A small robot car has a box-shaped body. This part is its long side, carries two gearmotors inside and holds the covers. Sizes run from the middle of its outer face.
- Motor shafts at 67.5 mm either way along, at mid-height. Round each is a 7.2 mm collar; the wheel's 8.6 mm hub ends 0.5 mm outside the face.
- Each gearbox has a 4 mm peg 11 mm from its shaft toward the middle, and two M3 screws 20 mm from the shaft the same way, 17.5 apart in height.
- Top and bottom covers lie 36 mm apart. Their M3 screws sit 8.5 mm inboard, 48 mm either way, and are undone often; the end covers' screws sit in line with them, at 68.5 mm.
- Screw heads 5.6 mm across hang under the top cover, 14 mm inboard, at 59 mm either way.
- End covers: inner face at 84.5 mm, upright to 8.2 mm above and below mid-height, then sloping back at 40 degrees.
- Per wheel: 3.2 N, 17 mm outboard; 0.188 N m stall torque.
- 4,000 a year, for left and right.

The covers need something to screw to along both edges, so I make a channel: a web with a 13.5 mm flange folded up at top and bottom. It is laser-cut from 1.52 mm 5052 aluminium, which takes an inside bend radius of one thickness, and needs no die of its own.

That sheet holds only three M3 threads, too few for screws undone often. The flanges therefore have 4.2 mm holes for clinch nuts. Half-round notches of 4 mm radius clear the hanging screw heads. Only the top needs them, and as front and rear are alike, the same part swung end for end fits the other side. I still cut both flanges alike, so that it fits either way up.

The motor's stall torque puts 188 / 17.5 = 11 N on each of its screws, which is little for the sheet. The shaft holes are 10 mm, clear of collar and hub.

The web runs on past the 147 mm flanges to 168 mm and follows the end covers' slope with a 0.5 mm gap. There it steps in by 1 mm, so each bend ends free.

The part in build123d (millimetres):

```python
"""Side plate. A channel: z = 0 is the outer face, the flanges rise toward the robot's middle."""

from math import radians, tan
from build123d import *

WHEELBASE = 135
AXLE_Y = WHEELBASE / 2
SHEET = 1.52
BEND_R = SHEET
M3_CLEAR = 3.4
CLINCH_HOLE = 4.2
BODY_L, BODY_W, SIDE_H = 172, 108, 36
NOSE_H, FACET_ANGLE = 17.5, 40
FLANGE_W, FLANGE_L = 13.5, 147  # side plate flanges
WEB_GAP, WEB_STEP = 0.5, 1  # the side plate's ends inside the end plates
SCREW_X, PANEL_SCREW_Y, END_SCREW_Y = 45.5, 48, 68.5
FLANGE_SCREW_YS = (-END_SCREW_Y, -PANEL_SCREW_Y, PANEL_SCREW_Y, END_SCREW_Y)
SHAFT_HOLE, PEG_HOLE, NOTCH_R = 10, 4.5, 4  # the shaft's hole clears the wheel's hub too
POST_X = 40
POST_Y = 59
FIX_X = 20
FIX_PITCH = 17.5
LAY_X = 11


def quad(x, y):
    """The four places that mirror (x, y) about both axes."""
    return [(sx * x, sy * y) for sy in (-1, 1) for sx in (-1, 1)]


def side_web():
    """The side plate's web between its bends, x along the robot: it closes the faceted ends."""
    high = SIDE_H / 2 - SHEET - BEND_R
    inset = SHEET + WEB_GAP
    nose, knee = BODY_L / 2 - inset, NOSE_H / 2 - inset * tan(radians(FACET_ANGLE / 2))
    shoulder = nose - (high - WEB_STEP - knee) * tan(radians(FACET_ANGLE))
    with BuildSketch() as web:
        Polygon((0, 0), (nose, 0), (nose, knee), (shoulder, high - WEB_STEP), (FLANGE_L / 2, high - WEB_STEP), (FLANGE_L / 2, high), (0, high), align=None)
        mirror(about=Plane.XZ)
        mirror(about=Plane.YZ)
        with GridLocations(WHEELBASE, 0, 2, 1):
            Circle(SHAFT_HOLE / 2, mode=Mode.SUBTRACT)
        with GridLocations(WHEELBASE - 2 * LAY_X, 0, 2, 1):
            Circle(PEG_HOLE / 2, mode=Mode.SUBTRACT)
        with Locations(*quad(AXLE_Y - FIX_X, FIX_PITCH / 2)):
            Circle(M3_CLEAR / 2, mode=Mode.SUBTRACT)
    return web.sketch


with BuildPart() as plate:
    with BuildSketch(Plane.YZ):
        with Locations((0, FLANGE_W)):
            RectangleRounded(SIDE_H, 2 * FLANGE_W, BEND_R + SHEET)
            RectangleRounded(SIDE_H - 2 * SHEET, 2 * (FLANGE_W - SHEET), BEND_R, mode=Mode.SUBTRACT)
        Rectangle(SIDE_H, FLANGE_W, align=(Align.CENTER, Align.MIN), mode=Mode.INTERSECT)
        Rectangle(SIDE_H - 2 * (SHEET + BEND_R), FLANGE_W, mode=Mode.SUBTRACT)
    extrude(amount=FLANGE_L / 2, both=True)
    extrude(side_web(), amount=SHEET, dir=(0, 0, 1))
    with BuildSketch(Plane.XZ):
        with Locations(*[(y, BODY_W / 2 - SCREW_X) for y in FLANGE_SCREW_YS]):
            Circle(CLINCH_HOLE / 2)
        with Locations((-POST_Y, BODY_W / 2 - POST_X), (POST_Y, BODY_W / 2 - POST_X)):
            Circle(NOTCH_R)  # room for the screw heads under the top cover
    extrude(amount=SIDE_H, both=True, mode=Mode.SUBTRACT)

result = plate.part
```
